- Closes the top of a grapple's rotator over its upper bearing, and keeps grease in and dirt out.
- Datum: the floor of the recess that the carrier's bracket sits in. Nothing may stand above it.
- Opening below the datum: M84 x 1.5 internal thread, 9 mm long, then 3 mm of relief. A bore of 80 mm carries on below.
- A shaft nut of 70 mm diameter and the shaft's end turn underneath. Both reach up to 3.75 mm below the datum.
- The room below holds grease; a relief valve limits it to 0.5 bar.
- Fitters remove it from above, with a hand tool, once the bracket is off.
- 300 a year.

There are only 3.75 mm between the bracket and the turning nut, so the cap has to be a thin roof on a threaded rim. I turn it from C45 and zinc plate it.

It is 11.7 mm high and ends 0.3 mm below the datum. A height of 12 mm would fill the opening but leave nothing for tolerance: with ±0.1 mm on the cap's height and on the opening's depth, it could stand 0.2 mm above the datum. At 11.7 mm it stays at least 0.1 mm below. The inside is hollowed to 75 mm diameter and 9 mm deep. That clears the nut by 2.5 mm all round and by 0.75 mm above. The roof is left 2.7 mm thick, and 2 mm under a shallow dish in the middle. Grease pushes on it with only 0.05 N/mm² × 4,420 mm² = 220 N.

A hexagon would stand above the datum, so two blind 5 mm holes, 54 mm apart, take a pin spanner. They are 1.7 mm deep and stop 1 mm short of the grease. The thread starts above a 3 mm relief, which gives the threading tool its run-out.

CAD program (build123d, mm):

```python
"""Head cap. z = 0 is the underside of its rim; the brief's datum is z = 12, 0.3 above its top face."""

from math import radians, tan
from build123d import *

LEFT, RIGHT = -1, 1
SIDES = (LEFT, RIGHT)


def downward(x, y, z):
    return Plane((x, y, z), z_dir=(0, 0, 1))


RELIEF_W, RELIEF_DEPTH = 3, 1.15


def drilled(d, depth, flat=False):
    return dict(d=d, depth=depth, flat=flat)


CAP_THREAD, CAP_H, CAP_ROOM, CAP_DISH = 84, 11.7, (75, 9), (44, 0.7)


def drill(d, depth, flat=False):
    """A drilled hole that runs down from its place, with the drill's point unless it is flat."""
    point = 0 if flat else d / 2 / tan(radians(59))
    outline = Wire.make_polygon([(r, 0, z) for r, z in [(0, 0), (d / 2, 0), (d / 2, -depth), (0, -depth - point)]])
    add(Solid.revolve(Face(outline), 360, Axis.Z), mode=Mode.SUBTRACT)


def drill_all(drillings):
    for place, hole in drillings:
        with Locations(place):
            drill(**hole)


def chamfered(corners):
    """The (r, z) points of a turned section; a third number on a corner is its chamfer."""
    points = []
    for k, corner in enumerate(corners):
        here = Vector(*corner[:2])
        if len(corner) == 2:
            points.append(corner)
        else:
            for other in (corners[k - 1], corners[(k + 1) % len(corners)]):
                p = here + (Vector(*other[:2]) - here).normalized() * corner[2]
                points.append((p.X, p.Y))
    return points


def section(corners):
    with BuildSketch(Plane.XZ) as sketch:
        Polygon(*chamfered(corners), align=None)
    return sketch.sketch


CAP_SECTION = [(CAP_ROOM[0] / 2, 0), (CAP_THREAD / 2 - RELIEF_DEPTH, 0), (CAP_THREAD / 2 - RELIEF_DEPTH, RELIEF_W), (CAP_THREAD / 2, RELIEF_W + RELIEF_DEPTH), (CAP_THREAD / 2, CAP_H, 1),
               (CAP_DISH[0] / 2, CAP_H), (CAP_DISH[0] / 2, CAP_H - CAP_DISH[1]), (0, CAP_H - CAP_DISH[1]), (0, CAP_ROOM[1]), (CAP_ROOM[0] / 2, CAP_ROOM[1])]
CAP_DRILLINGS = [(downward(s * 27, 0, CAP_H), drilled(5, 1.7, flat=True)) for s in SIDES]  # for a pin spanner

with BuildPart() as cap:
    revolve(section(CAP_SECTION))
    drill_all(CAP_DRILLINGS)

result = cap.part
```
